Front half of a toy robot's head. Origin at the head's centre; x left, y back, z up, in mm.
- Rear half: meets it at y 0 with a lip 1.2 long; its 4.2 bosses end at y 14, z ±17, for 2 mm screws from the front.
- Visor: oval, 53.2 x 45.8, centre z 0.4, rear edge y −16.6; it must hide the screws. Tabs 7 wide at top and bottom have 0.6 barbs that catch at y −7.5.
- Light baffle: 48.8 x 45.5, seated at y −15.4; its oval tubes, 18.6 x 22.6, at x ±13, tilted 12°, run back to y −1.3.
- Circuit board: 46 x 22, front face y 0.7, screws at z ±7.
- Ears: radius 12.4, drawn out to a 3 radius tip 15.2 behind; inner ends at x ±24 have a flange of radius 13.7, 1.2 thick, inside the wall, and must not be pushed in.
- Neck: stem 26 x 9, with a flange 29.6 x 12.6 inside the head, through the floor at z −27.85.
- 100 N on the crown, shared with the rear half. 100,000 a year.

The visor covers most of the face, so everything that needs a tool or a catch goes behind it. The shell is moulded in ABS with a 1.8 mm wall, and a plate 1.4 mm thick closes it behind the visor. The plate seats the light baffle, has openings for its two tubes, and ties the shell's sides together.

From the plate two screw tubes run back past the seam and take the rear half's bosses in their mouths. Their screws are driven through the face and then covered. Two shorter bosses carry the circuit board.

Ribs at top and bottom end at y −7.5, where the visor's barbs catch. Four more stand behind the ears' inner ends and stop a push.

A rebate at the seam takes the rear half's lip. Ear and neck openings are cut by the seam, so that closing the head traps those pieces without screws.

CAD program (CadQuery, mm):

```python
"""Head front."""

import math
import cadquery as cq

DRAFT, RIB, PLAY = 0.6, 1.2, 0.1
PILOT_D, CLEAR_D, COUNTERBORE_D = 1.6, 2.3, 4.3
BOSS_D, TUBE_D, TUBE_FLOOR, SPIGOT = 4.2, 6.6, 1.4, 0.8
LEAD_IN = 0.3
INSIDE_R = 0.7
HEAD_WALL, HEAD_LIP = 1.8, 1.2
HEAD_HALF, CROWN, CHIN, HEAD_BASE = 29.3, 27.9, 33, -27.85
HEAD_DEPTH = 30.3
HEAD_PLAN_FULL = 2.4  # fullness: 2 is an ellipse, 6 nearly square
HEAD_SIDE_FULL = (2.45, 2.2)  # above and below the centre
HEAD_FRONT_FULL = (2.7, 2.4)
VISOR_HALF, VISOR_RISE, VISOR_Z, VISOR_FULL = 26.6, 22.9, 0.4, (2.85, 3.1)
VISOR_SKIRT_Y = -16.6
TAB_W = 7
TAB_T = 1.25
BARB_Y = -7.5
FACE_Y, FACE_BACK_Y, FACE_HALF, FACE_FULL = -15.4, -14, 25.1, (2.7, 2.8)  # the plate behind the visor
HEAD_SCREW_Z, HEAD_JOINT_Y, CHIN_POCKET_W = 17, 14, 28
EYE_X = 13
EYE_W = 16
EYE_H = 20
EYE_TILT = 12
EYE_WALL = 1.3
HEAD_BOARD_H = 22
HEAD_BOARD_SCREW_Z = 7
EAR_R, EAR_TIP_R, EAR_TIP_Y = 12.4, 3, 15.2
EAR_BASE_X = 24
NECK_W = 26
NECK_D = 9
SIDE_SWITCH_H = 1.35
HEAD_BOARD_Y = SIDE_SWITCH_H / 2  # the circuit board's front face; centres the side switches on it, for buttons in the ears, on the ears' axis
SIDES = (1, -1)


def sin(degrees):
    return math.sin(math.radians(degrees))


def cos(degrees):
    return math.cos(math.radians(degrees))


def tan(degrees):
    return math.tan(math.radians(degrees))


def polar(r, degrees):
    return r * cos(degrees), r * sin(degrees)


def beyond(point, way, size=300):
    """All that lies past a plane."""
    return cq.Workplane(cq.Plane(point, (1, 0, 0), way)).rect(size, size).extrude(size)


def rod(d, y, z, length, draft=0):
    """A cylinder that runs forward from y, or a cone that narrows from its start by the draft."""
    start, way = cq.Vector(0, y, z), cq.Vector(0, -1, 0)
    if draft:
        return cq.Solid.makeCone(d / 2, d / 2 - length * tan(draft), length, start, way)
    return cq.Solid.makeCylinder(d / 2, length, start, way)


def rib(x, y, z, height, length):
    """An upright rib that runs forward from y and widens by the draft."""
    grow = 2 * length * tan(DRAFT)
    return (
        cq.Workplane("XZ", origin=(x, y, z))
        .rect(RIB, height)
        .workplane(offset=length)
        .rect(RIB + grow, height + grow)
        .loft(ruled=True)
    )


def oval(degrees, full):
    """The point of a unit superellipse in that direction."""
    c, s = cos(degrees), sin(degrees)
    r = (abs(c) ** full + abs(s) ** full) ** (-1 / full)
    return r * c, r * s


def arch(points):
    """A smooth outline that a straight line closes."""
    curve = cq.Edge.makeSpline(points, parameters=list(range(len(points))))
    return cq.Wire.assembleEdges([curve, cq.Edge.makeLine(points[-1], points[0])])


def head_body(inset=0):
    """The front of the head, a little more than half of it."""
    sections = []
    for k in range(25):
        turn = -72 + k * 160 / 24
        below = turn < 0
        z = sin(turn) * ((CHIN if below else CROWN) - inset)
        narrow = lambda full: (1 - abs(sin(turn)) ** full[below]) ** (1 / full[below])
        a, b = (HEAD_HALF - inset) * narrow(HEAD_FRONT_FULL), (HEAD_DEPTH - inset) * narrow(HEAD_SIDE_FULL)
        sections.append(arch([cq.Vector(a * u, -b * v, z) for u, v in (oval(t, HEAD_PLAN_FULL) for t in range(-30, 211, 12))]))
    body = cq.Workplane(obj=cq.Solid.makeLoft(sections))
    return body.cut(beyond((0, 0, HEAD_BASE + inset), (0, -tan(1), -1)))


def visor_outline(y, grow=0, half=VISOR_HALF, full=VISOR_FULL):
    points = []
    for t in range(-90, 270, 10):
        u, v = oval(t, full[sin(t) < 0])
        points.append(((half + grow) * u, VISOR_Z + (VISOR_RISE + grow) * v))
    return cq.Workplane("XZ", origin=(0, y, 0)).spline(
        points, periodic=True, parameters=list(range(len(points) + 1)), makeWire=True
    )


def visor_prism(grow, y, length, draft):
    """The visor's outline, carried forward from y; it narrows by the draft."""
    return cq.Solid.makeLoft([visor_outline(y - run, grow - run * tan(draft)).val() for run in (0, length)], True)


def ear_opening(x, r=EAR_R + PLAY, tip_r=EAR_TIP_R + PLAY, tip=EAR_TIP_Y):
    """The ear's outline: a circle that is drawn out backward to a round tip."""
    turn = math.degrees(math.acos((r - tip_r) / tip))
    (a, b), (c, d) = polar(r, turn), polar(tip_r, turn)
    return (
        cq.Workplane("YZ", origin=(x, 0, 0))
        .moveTo(a, b)
        .threePointArc((-r, 0), (a, -b))
        .lineTo(tip + c, -d)
        .threePointArc((tip + tip_r, 0), (tip + c, d))
        .close()
        .extrude(30)
    )


mid_wall = head_body(HEAD_WALL / 2)

shell = head_body().intersect(beyond((0, 0, 0), (0, -1, 0)))
shell = shell.cut(mid_wall.intersect(beyond((0, -HEAD_LIP - PLAY, 0), (0, 1, 0))))  # rebate for the rear half's lip

chin_pocket = (
    cq.Workplane("XZ", origin=(0, FACE_BACK_Y + 1, HEAD_BASE + 0.8))
    .placeSketch(cq.Sketch().rect(CHIN_POCKET_W, 6).vertices().fillet(1))
    .extrude(4, taper=DRAFT)
)
shell = shell.cut(head_body(HEAD_WALL).cut(beyond((0, FACE_BACK_Y, 0), (0, -1, 0)).cut(chin_pocket)))

for x in (EAR_BASE_X - 1, -EAR_BASE_X - 29):
    shell = shell.cut(ear_opening(x))

neck_opening = (
    cq.Workplane("XY", origin=(0, 0, HEAD_BASE - 20))
    .rect(NECK_W + 2 * PLAY, NECK_D + 2 * PLAY)
    .extrude(20 + HEAD_WALL + 1)
    .edges("|Z")
    .fillet(2)
)
shell = shell.cut(neck_opening)

# Four ribs that keep the ears from being pushed in
for sx in SIDES:
    for sz in SIDES:
        ear_rib = rib(sx * (EAR_BASE_X - PLAY - RIB / 2), 0, sz * (HEAD_BOARD_H / 2 + 2.2), 3.5, 20)
        shell = shell.union(ear_rib.intersect(mid_wall))

for s in SIDES:  # the ribs behind which the visor's barbs catch
    shell = shell.union(rib(0, BARB_Y, VISOR_Z + s * (VISOR_RISE + 3), 6, 12).intersect(mid_wall))

shell = shell.cut(visor_prism(1.2 * PLAY, VISOR_SKIRT_Y, 20, -DRAFT))
shell = shell.cut(visor_outline(FACE_Y, 0, FACE_HALF, FACE_FULL).extrude(3))

for s in SIDES:
    # The tube in which a screw's head is sunk; the other half's boss enters it at the joint
    z = s * HEAD_SCREW_Z
    length = HEAD_JOINT_Y + SPIGOT - FACE_Y - 0.5
    shell = (
        shell.union(rod(TUBE_D, HEAD_JOINT_Y + SPIGOT, z, length, -DRAFT))
        .cut(rod(BOSS_D + 2 * PLAY, HEAD_JOINT_Y + SPIGOT, z, SPIGOT))
        .cut(rod(CLEAR_D, HEAD_JOINT_Y, z, TUBE_FLOOR))
        .cut(rod(COUNTERBORE_D, HEAD_JOINT_Y - TUBE_FLOOR, z, length + 5, -DRAFT))
    )

    # A screw boss, and the hole for a tapping screw, with its lead-in
    z = s * HEAD_BOARD_SCREW_Z
    shell = (
        shell.union(rod(BOSS_D, HEAD_BOARD_Y, z, HEAD_BOARD_Y - FACE_Y - 0.5, -DRAFT))
        .cut(rod(PILOT_D + PLAY / 2, HEAD_BOARD_Y, z, HEAD_BOARD_Y - FACE_BACK_Y, DRAFT))
        .cut(rod(PILOT_D + 2 * LEAD_IN, HEAD_BOARD_Y, z, LEAD_IN * 1.5, 45))
    )

eye_grow = EYE_WALL + INSIDE_R + PLAY
half, low, high = TAB_W / 2 + 0.3, VISOR_RISE - TAB_T - 0.8, VISOR_RISE + PLAY
for s in SIDES:
    eye_way = (
        cq.Workplane("XZ", origin=(s * EYE_X, FACE_Y + 3, 0))
        .ellipse(EYE_W / 2 + eye_grow, EYE_H / 2 + eye_grow, rotation_angle=s * EYE_TILT)
        .extrude(4)
    )
    tab_way = (
        cq.Workplane("XZ", origin=(0, FACE_BACK_Y + 1, VISOR_Z + s * (low + high) / 2))
        .rect(2 * half, high - low)
        .extrude(FACE_BACK_Y - VISOR_SKIRT_Y + 2)
    )
    shell = shell.cut(eye_way).cut(tab_way)

result = shell
```
